- Second step-up stage between the crank and the governor of a wind-up toy, 3:1 in and 3:1 out.
- Positions along its own axis, x in mm.
- Driven by an acetal wheel: 30 teeth, module 0.3, 20 degrees, shifted −0.4, x 2.6 to 3.7, centres 6 mm.
- Drives an acetal pinion: 10 teeth, same module, shifted +0.4, x 1.8 to 5.55, centres 6 mm.
- A star of 3.6 mm radius, over its rounded tips, turns on that pinion's axis at x 0.2 to 1.8.
- Bearings: 1.28 mm holes, x −3.4 to −0.6 and x 5.9 to 7.1.
- A leg sweeps across the outer end at x 7.25; nothing may stick out there.
- About 1 N mm at 405 rpm, greased.
- 100,000 a year.

I make wheel, pinion and pivots as one nylon moulding. There is then no separate shaft to press in, and nylon suits the acetal on both sides.

The pinion has 10 teeth, shifted out by 0.4 module against undercut, and spans x 2.0 to 4.3. The 30-tooth wheel lies beyond it at 4.3 to 5.4, 0.6 mm clear of the wheel that drives the pinion.

A 2.2 mm stem fits under the pinion's 2.4 mm root and passes the star with 1.3 mm to spare. It ends 0.15 mm from each wall, which sets the end float. The pivots are 1.2 mm with chamfered tips. The outer one stops at x 6.9, inside the wall. The mould is gated on the other pivot's end, so no stub can meet the leg.

The model, in FreeCAD:

```python
"""Intermediate gear. Its axis is z here; z has the same zero and direction as the brief's x."""

import math
import FreeCAD as App
import Part
from FreeCAD import Vector


def step(start, length, way):
    """The point at that distance and bearing from start."""
    return start + Vector(length * math.cos(math.radians(way)), length * math.sin(math.radians(way)), 0)


def rise(length, angle):
    return length * math.tan(math.radians(angle))


GOVERNOR_MODULE = 0.3
PRESSURE = 20
SHIFT, DEDENDUM, BACKLASH = 0.4, 1.4, 0.33  # in modules
WHEEL_TEETH, PINION_TEETH = 30, 10  # of both stages between the crank and the governor
WALL, SKIN = 1.2, 1  # of the case wall at the outer bearing, and of the plate that carries the inner one
DRAFT = 0.7
FLOAT = 0.15
CASE_X = 7.1
POCKET_DEPTH = 4.3
INSIDE_X = CASE_X - WALL
DIVIDER_X0 = POCKET_DEPTH - INSIDE_X
DIVIDER_X1 = DIVIDER_X0 + SKIN
TRAIN_X0, TRAIN_X1 = DIVIDER_X1 + FLOAT, INSIDE_X - FLOAT
MAIN_X = (-0.1, 2)
MIDDLE_WHEEL_X = (4.3, 5.4)
PIVOT_X = (-3.1, 6.9)
STEM_D = 2.2
PIVOT_D = 1.2


def rod(d, z0, z1, draft=0, tip=0):
    """A round bar of size d at z0 that narrows toward z1, with a chamfer there."""
    length = abs(z1 - z0)
    base, way = Vector(0, 0, z0), Vector(0, 0, math.copysign(1, z1 - z0))
    if draft:
        bar = Part.makeCone(d / 2, d / 2 - rise(length, draft), length, base, way)
    else:
        bar = Part.makeCylinder(d / 2, length, base, way)
    if tip:
        bar = bar.makeChamfer(tip, [e for e in bar.Edges if abs(e.CenterOfMass.z - z1) < 1e-6])
    return bar


def teeth(module, count, z0, z1, turn=0):
    """An involute wheel or pinion between z0 and z1, with a tooth at the angle turn. The backlash comes off the wheel."""
    shift, thinner = (SHIFT, 0) if count < 17 else (-SHIFT, BACKLASH)
    pitch = module * count / 2
    base = pitch * math.cos(math.radians(PRESSURE))
    tip, root = pitch + module * (1 + shift), pitch - module * (DEDENDUM - shift)
    thick = module * (math.pi / 2 + 2 * rise(shift, PRESSURE) - thinner)

    def involute(r):
        a = math.acos(min(base / r, 1))
        return math.tan(a) - a

    def flank(r, k, side):
        half = math.degrees(thick / 2 / pitch + involute(pitch) - involute(r))
        return step(Vector(0, 0, z0), r, turn + 360 * k / count + side * half)

    radii = [base, (base + tip) / 2, tip]
    edges = []
    for k in range(count):
        edges.append(Part.Arc(*[flank(r, k, -1) for r in radii]).toShape())
        edges.append(Part.LineSegment(flank(tip, k, -1), flank(tip, k, 1)).toShape())
        edges.append(Part.Arc(*[flank(r, k, 1) for r in radii[::-1]]).toShape())
        gap = [flank(base, k, 1), flank(root, k, 1), flank(root, k + 1, -1), flank(base, k + 1, -1)]
        edges.extend(Part.makePolygon(gap).Edges)
    return Part.Face(Part.Wire(edges)).extrude(Vector(0, 0, z1 - z0))


def staff(z0, z1):
    """The stems on both sides of a wheel that lies between z0 and z1, with a pivot on each."""
    return [
        rod(STEM_D, z0, TRAIN_X0, draft=DRAFT),
        rod(PIVOT_D, TRAIN_X0, PIVOT_X[0], tip=0.25),
        rod(STEM_D, z1, TRAIN_X1, draft=DRAFT),
        rod(PIVOT_D, TRAIN_X1, PIVOT_X[1], tip=0.2),
    ]


gear = teeth(GOVERNOR_MODULE, PINION_TEETH, MAIN_X[1], MIDDLE_WHEEL_X[0])
wheel = teeth(GOVERNOR_MODULE, WHEEL_TEETH, *MIDDLE_WHEEL_X)
gear = gear.multiFuse([wheel] + staff(MAIN_X[1], MIDDLE_WHEEL_X[1])).removeSplitter()

result = gear
Part.show(result)
```
